- 400,000 a year: one each side of both wheels on a skateboard truck.
- Slides on a 7.938 mm steel axle, over a 5/16 in thread, by hand.
- One face touches the inner ring of a 608 ball bearing (8 mm bore, 22 mm outside). It must not touch the shield, which starts about 12 mm across, or the outer ring.
- The other face meets either the flat end of an aluminium casting, about 15 mm across, or a locknut with a face about 12 mm across. Both would otherwise rub the shield.
- Space along the axle: at most 0.8 mm each.
- Load: side thrust of the wheel when the board slides.
- Wet and gritty; riders lose them and buy spares, so it must cost next to nothing.

A spacer that reaches only the inner ring has to be narrower than 12 mm, so the outside is 11 mm. The hole is 8.2 mm, 0.13 mm clear of the axle a side, and passes over the thread without catching.

That leaves a ring 1.4 mm wide. In 0.61 mm DC01 strip the ring is 2.3 times as wide as it is thick, enough to pierce and blank in one stroke without twisting it. At 400,000 a year, one stroke per piece is what keeps the price down.

The thickness holds the casting and the nut 0.61 mm off the bearing's shield and stays within the 0.8 mm allowed. Tumbling takes off the burrs, which would otherwise tilt the bearing. Zinc plating with a yellow passivation protects the steel.

The part in OpenSCAD (millimetres):

```openscad
// Axle washer.

$fn = 96;

ring_d = 11;
ring_bore = 8.2;
ring_t = 0.61;

eps = 0.01;

difference() {
    cylinder(d = ring_d, h = ring_t);
    translate([0, 0, -eps])
        cylinder(d = ring_bore, h = ring_t + 2 * eps);
}
```
